Background: an open-vented tank holds resin or hardener for a dispensing machine. It has to empty through its lowest point, since leftovers age and spoil the next batch.

- The piece closes the lower end of a stainless cylinder, 270 mm outside with a 1.5 mm wall, without a crevice inside.
- An outlet boss with a 19.7 mm spigot, 1.5 mm long, enters on the centre line from below. Its 30 mm shoulder needs a flat seat.
- A deck lies 52.5 mm below the cylinder's edge. Only the boss passes through it.
- Contents: up to 400 N of liquid, up to 3 Pa s, about 0.5 m deep.
- Smooth inside, and wiped out by hand.
- Quantity: 240 a year.

A flat bottom would hold back thick resin, and a deep dish won't fit in 52.5 mm. A shallow cone does both jobs. It rises at about 17 degrees from a central flat of about 52 mm diameter, and the whole piece is 51.5 mm high.

The flat seats the boss's shoulder round a 20 mm hole. At the rim the cone turns up into a cylindrical skirt of 270 mm outside diameter. The weld to the shell is then a plain butt joint between equal edges, away from the bend. Inside radii of 12 mm leave no corner in the sheet to trap resin. The boss's spigot leaves a gap of 0.15 mm all round in its hole, open to the resin. Its end is therefore welded to the flat from inside and ground flush, before the shell goes on.

I spin it from 304 sheet over a mandrel. At 240 a year one simple former is enough, and a pair of press dies would not pay. Liquid pressure is about 7 kPa, which gives the cone a membrane stress of only about 2 MPa. The 1.5 mm thickness is there to match the shell at the weld.

The part in build123d (millimetres):

```python
"""Tank bottom, upright about Z: z = 0 is the inside face of the central flat, and the cylinder's edge is at z = 50."""

from build123d import *

TANK_D = 270
TANK_T = 1.5
DISH_H, DISH_SKIRT, DISH_FLAT, DISH_R, DISH_HOLE = 50, 18, 28, 12, 20


def folded(plane, line, t, r):
    """The section of bent sheet: the metal lies left of the line, with inside radius r at each corner."""
    points = [Vector(p) for p in line]
    ways = [(b - a).normalized() for a, b in zip(points, points[1:])]
    lefts = [Vector(-w.Y, w.X) for w in ways]
    inner = [p + (a + b) * (t / (1 + a.dot(b))) for p, a, b in zip(points, lefts[:1] + lefts, lefts + lefts[-1:])]
    with BuildSketch(plane) as section:
        Polygon(*[(p.X, p.Y) for p in points + inner[::-1]], align=None)
        for k in range(1, len(points) - 1):
            radii = (r + t, r) if ways[k].dot(lefts[k - 1]) > 0 else (r, r + t)
            for corner, radius in zip((points[k], inner[k]), radii):
                fillet(section.vertices().sort_by_distance(corner)[0], radius)
    return section.sketch


def dish_section():
    return folded(Plane.XZ, [(DISH_HOLE / 2, -TANK_T), (DISH_FLAT, -TANK_T), (TANK_D / 2, DISH_H - DISH_SKIRT), (TANK_D / 2, DISH_H)], TANK_T, DISH_R)


with BuildPart() as dish:
    revolve(dish_section(), Axis.Z)

result = dish.part
```
